- The piston plate of a pipetting head slides on two fixed steel rods. This part is the bearing between plate and rod, and also the plate's stop at both ends of its stroke.
- Heights count from the top of the fixed gland, with the plate at zero.
- Plate: 8 mm thick, underside 13.5 mm up, reamed hole 9.00 mm.
- Rod: hardened and ground, 5.94 mm.
- Lower stop: on the gland, after 8 mm down. Upper stop: under a shelf 40.5 mm up, after 8.5 mm up.
- Above the plate, a lid's edge lies 5.5 mm from the rod's axis.
- Load: 1.35 N m of tilt on each bush while tips are stripped.
- The farthest piston is 29 mm in front of the rods and should stay within 0.1 mm.
- 15 to 30 °C; 400 a year.

A plain bearing on a hardened rod suits this short, slow stroke. Phosphor bronze runs well on steel, and the part is turned with its bore reamed.

- **Length:** the two stops set it. The lower end must stand 8 mm above the gland and the upper end 8.5 mm below the shelf, which gives 40.5 − 8 − 8.5 = 24 mm.
- **Flange:** 11 mm across and 5.5 mm long, it seats under the plate and meets the gland.
- **Barrel:** 9.03 mm, pressed into the 9.00 mm hole. It stays 1 mm clear of the lid.
- **Bore:** 6.00 mm, 0.06 mm over the rod. Pressing in closes it by about 0.03 mm at most, so it still slides. Even the full play tilts the farthest piston by only 0.06 / 24 × 29 = 0.07 mm.
- **Pressure:** the tilt gives a peak of 6 × 1,350 / (6 × 24²) = 2.3 MPa, light for bronze.

A 0.3 mm chamfer leads the barrel into the plate.

The model, in FreeCAD:

```python
"""Guide bush. z = 0 is its lower end, 8 above the gland's top; PUMP_TOP and RAM_LOW count from 28 below the gland's top."""

import FreeCAD as App
import Part
from FreeCAD import Vector

PUMP_TOP = 23
GLAND_T = 5
RAM_LOW = 41.5
EJECT = 8
BUSH_D = 9
BUSH_FLANGE = 11
BUSH_L = 24
ROD_D = 6
BUSH_LOW = PUMP_TOP + GLAND_T + EJECT
BUSH_OUTER = BUSH_D + 0.03
LEAD_IN = 0.3
BUSH = [(BUSH_FLANGE, 0), (BUSH_FLANGE, RAM_LOW - BUSH_LOW), (BUSH_OUTER, RAM_LOW - BUSH_LOW), (BUSH_OUTER, BUSH_L - LEAD_IN), (BUSH_OUTER - 2 * LEAD_IN, BUSH_L)]


def revolved(*points):
    corners = [Vector(r, 0, z) for r, z in points]
    face = Part.Face(Part.makePolygon(corners + corners[:1]))
    return face.revolve(Vector(0, 0, 0), Vector(0, 0, 1), 360)


bore = ROD_D
profile = BUSH

result = revolved((bore / 2, profile[0][1]), *[(d / 2, z) for d, z in profile], (bore / 2, profile[-1][1]))
Part.show(result)
```
